The middle body of a servo motor holds a steel stator stack, 93.100 to 93.122 mm across, from 16 to 62 mm behind its front end, carries the stack's heat away and must still grip it at 100 °C. Shields with 92.97 mm spigots close both ends, 84 mm apart, each with 4.5 mm screw holes at (28, 45) mm from the axis and at quarter turns from there; 13 mm screw heads must pass lengthwise at (±40.7, ±40.7), within a bay 110 mm square. On the +Y side, 50 mm from the axis, sits a sealed 40 mm square pedestal with M3 screws, their through holes sealed by locking compound, at x = ±14.7, 48.8 and 78.2 mm from the front, around a 12 mm cable bush at 71, a 4 mm stator pin at 54.25 and an M3 earth screw at x = -9.5, 65; 20,000 are needed a year.

The section is constant and the bore must be straight, so this is a 6063-T6 extrusion, sawn, bored and honed to 93 0/-0.022. The stack is then 0.100 to 0.144 mm tight. Aluminium outgrows steel by about 0.001 mm per kelvin at this diameter, so 80 K of warming still leaves at least 0.01 mm.

The outside is 100 mm square with its corners cut back to 33 mm, which clears the 13 mm heads by about 1.2 mm. The lobes beside the corners hold the M4 threads, 9 mm deep at both ends, with 3 mm of metal to the outer faces.

The wall is 3.5 mm at the middle of each flat and about 2.4 mm at its thinnest, under the lengthwise grooves nearest the middle. Three sides have six grooves each. The pedestal's side is plain, because grooves there would run under its seal. A 0.5 mm lead-in at each end of the bore guides the spigots.

The part in CadQuery (millimetres):

```python
"""Housing. Z = 0 is its front end, and the body runs to -Z.

STACK_Z, PIN_Z, POWER_Z and the places in LEAD_HOLE and EARTH_AT count from the motor's mounting face, FRONT_THICK ahead of that end.
"""

import math
import cadquery as cq

LEAD_IN = 0.5
FRAME = 100
FRONT_THICK = 14
HOUSING_LENGTH = 84
RECESS_AT = 33
RECESS_R = 7.5
RECESS_EDGE_R = 4
BORE = 93
GROOVE_AT = (-20, -14, -8, 8, 14, 20)
GROOVE_WIDTH = 4
GROOVE_DEPTH = 1.6
GROOVE_R = 1
CREST_R = 0.5
TIE_AT = (28, 45)
TIE_D = 4
TIE_DEPTH = 9
STACK_Z = -30
SHEET = 0.5
PACK = 9  # sheets in each pack of the stator stack
PIN_PACK = 8  # packs in front of the one whose notch takes the stator pin
STATOR_PIN = (4, 6)  # spring pin, ISO 8752
POWER_Z = -77.5
SHELL_HOLES = 29.4
LEAD_HOLE = (12, -85)  # diameter and place
EARTH_AT = (-9.5, -79)
PIN_Z = STACK_Z - (PIN_PACK + 0.5) * PACK * SHEET


def polar(radius, angle):
    return radius * math.cos(math.radians(angle)), radius * math.sin(math.radians(angle))


def turned(point, angle):
    return polar(math.hypot(*point), math.degrees(math.atan2(point[1], point[0])) + angle)


def lean(depth, angle):
    return depth * math.tan(math.radians(angle))


TIES = [turned(TIE_AT, 90 * k) for k in range(4)]
SHELL_SCREWS = [(x * SHELL_HOLES / 2, y * SHELL_HOLES / 2) for x in (-1, 1) for y in (-1, 1)]
TAP_DRILL = {2: 1.6, 2.5: 2.05, 3: 2.5, 4: 3.3, 6: 5}


def outline(points):
    """A closed outline through (x, y), or (x, y, radius) where the corner is round."""
    corners = [p[:2] for p in points]
    sketch = cq.Sketch().polygon(corners + corners[:1])
    for radius in sorted({p[2] for p in points if len(p) == 3}):
        places = [cq.Vector(*p[:2]) for p in points if p[2:] == (radius,)]
        sketch = (
            sketch.reset()
            .vertices()
            .filter(lambda v: any((v.Center() - c).Length < 1e-6 for c in places))
            .fillet(radius)
        )
    return sketch.reset()


def revolved(points):
    """Half a section through (radius, z), turned about Z."""
    return cq.Workplane("XZ").polyline(points).close().revolve(360, (0, 0, 0), (0, 1, 0))


def drill_depth(d, depth):
    """A blind thread is drilled three pitches deeper than it is tapped."""
    return depth + 3 * (d - TAP_DRILL[d])


def tapped_hole(d, depth):
    """A blind tapped hole, from z = 0 downward, ending in the drill's point."""
    core, floor = TAP_DRILL[d] / 2, -drill_depth(d, depth)
    return revolved([(0, 0), (d / 2, 0), (d / 2, -depth), (core, -depth), (core, floor), (0, floor - lean(core, 20))])


def frame_points():
    """The body's section: a square with recessed corners, grooved on all sides but that of the pedestal."""
    half, points = FRAME / 2, []
    for side in range(4):
        quarter = [(RECESS_AT, RECESS_AT, RECESS_R), (RECESS_AT, half, RECESS_EDGE_R)]
        for at in reversed(GROOVE_AT if side else ()):
            crest, floor = GROOVE_WIDTH / 2, GROOVE_WIDTH / 2 - 0.3
            quarter += [
                (at + crest, half, CREST_R),
                (at + floor, half - GROOVE_DEPTH, GROOVE_R),
                (at - floor, half - GROOVE_DEPTH, GROOVE_R),
                (at - crest, half, CREST_R),
            ]
        quarter += [(-RECESS_AT, half, RECESS_EDGE_R)]
        points += [(*turned(p[:2], 90 * side), p[2]) for p in quarter]
    return points


HOUSING_SCREWS = [(x, POWER_Z + FRONT_THICK + z) for x, z in SHELL_SCREWS] + [(EARTH_AT[0], EARTH_AT[1] + FRONT_THICK)]
HOUSING_LEAD_HOLE = (0, LEAD_HOLE[1] + FRONT_THICK)
HOUSING_PIN_HOLE = (0, PIN_Z + FRONT_THICK)

r, end = BORE / 2, -HOUSING_LENGTH
housing = cq.Workplane("XY").placeSketch(outline(frame_points())).extrude(end)
housing = housing.cut(revolved([(0, 0), (r + LEAD_IN, 0), (r, -1), (r, end + 1), (r + LEAD_IN, end), (0, end)]))

front_hole = tapped_hole(TIE_D, TIE_DEPTH)
back_hole = front_hole.rotate((0, 0, 0), (1, 0, 0), 180)
for x, y in TIES:
    housing = housing.cut(front_hole.translate((x, y, 0))).cut(back_hole.translate((x, y, end)))

# Holes for the leads and the stator's pin, M3 for the pedestal and the earth lug
side_holes = (
    cq.Workplane("XZ", origin=(0, FRAME / 2, 0))
    .pushPoints([HOUSING_LEAD_HOLE])
    .circle(LEAD_HOLE[0] / 2)
    .pushPoints([HOUSING_PIN_HOLE])
    .circle(STATOR_PIN[0] / 2)
    .pushPoints(HOUSING_SCREWS)
    .circle(3 / 2)
    .extrude(10)
)

result = housing.cut(side_holes)
```
